A punch press has a main gear that idles on its crankshaft until two keys in the shaft roll outward. This part sits in the gear's hub and gives the keys something to catch.

- Hub: bore 130 H7, free over 80 mm of length, with a keyway 32 mm wide and 7.4 mm deep
- Shaft: 65 mm in diameter, not touching the part
- Keys: 28 mm round, their axes 32.5 mm from the shaft's axis and 120° apart. At rest they lie flush with the shaft; they roll 40° to engage, both at the same position of the hub
- A key must find its place within a third of a turn, at 65 rpm
- Torque: 4,500 N m at rated force, 6,500 N m in an overload, through one key
- Grease leaves a 5 mm hole, 44 mm from the axis, at one end and has to reach the other end
- About 30 engagements a minute all shift
- 60 a year

The sleeve has to catch a rolling key and then carry the full torque, thousands of times a shift. Three half-round grooves, 28.5 mm in diameter and 120° apart, receive both keys at one position of the hub and never lie more than a third of a turn away.

A rolled key stands about 8 mm into its groove. In an overload the flank carries 6,500 N m / 0.037 m = 176 kN on 8 x 80 mm, or 275 N/mm². I therefore use 42CrMo4, hardened to 48 HRC, and grind the outside afterwards. The grooves are bored while the blank is solid, so the tool cuts a full circle; turning the 66 mm bore then opens them. That bore clears the shaft by 0.5 mm.

The outside is 0.08 mm over the hub for a press fit, and a 32 mm key backs it up. Its seat lies midway between two grooves, with 21 mm of steel beneath; over a groove only 7 mm would remain. The grooves run out at both ends and reach 46.7 mm from the axis, so they also pass the grease.

CAD program (OpenSCAD, mm):

```openscad
// Drive sleeve. Three half-round grooves take the two keys

$fn = 192;
eps = 0.01;

CLUTCH_D = 65;
HUB_END = 385;
PRESS = 0.08;
HARD_CORNER = 0.5;
HUB_BORE = 130;
HUB_Y = [257, HUB_END];
BUSH_RECESS = [146, 4];
KEY_D = 28;
COLLAR_L = 26;
SLEEVE_Y = [HUB_Y[0] - BUSH_RECESS[1] + COLLAR_L, HUB_END - COLLAR_L];
SLEEVE_KEY_L = 70;
HUB_KEY = [32, 18, 11];  // the key's width and height, and the depth of its seat in the sleeve

SLEEVE_L = SLEEVE_Y[1] - SLEEVE_Y[0];
SLEEVE_R = (HUB_BORE + PRESS) / 2;
SLEEVE_BORE = CLUTCH_D + 1;
SLEEVE_OUTSIDE = [
    [SLEEVE_R - 1, 0],
    [SLEEVE_R, 2],
    [SLEEVE_R, SLEEVE_L - 0.5],
    [SLEEVE_R - 0.5, SLEEVE_L]
];
SLEEVE_GROOVE_D = KEY_D + 0.5;

// A round-ended key, its floor edge rounded by blend.
module key_shape(w, length, h, blend) {
    r = w / 2;
    floor_edge = [for (a = [0:7.5:90]) [r - blend + blend * sin(a), blend - blend * cos(a)]];
    hull()
        for (y = [-1, 1] * (length - w) / 2)
            translate([0, y, 0])
                rotate_extrude()
                    polygon(concat([[0, 0]], floor_edge, [[r, h], [0, h]]));
}

// The floor of the keyseat is on +y.
module keyseat(d, z, length, blend) {
    translate([0, d / 2 - HUB_KEY[2], z])
        rotate([-90, 0, 0])
            key_shape(HUB_KEY[0], length, HUB_KEY[1], blend);
}

difference() {
    rotate_extrude()
        polygon(concat([[0, 0]], SLEEVE_OUTSIDE, [[0, SLEEVE_L]]));

    translate([0, 0, -eps])
        cylinder(d = SLEEVE_BORE, h = SLEEVE_L + 2 * eps);

    for (k = [0:2])
        rotate([0, 0, -90 + 120 * k])
            translate([CLUTCH_D / 2, 0, -eps])
                cylinder(d = SLEEVE_GROOVE_D, h = SLEEVE_L + 2 * eps);

    keyseat(HUB_BORE, SLEEVE_L / 2, SLEEVE_KEY_L, HARD_CORNER);
}
```
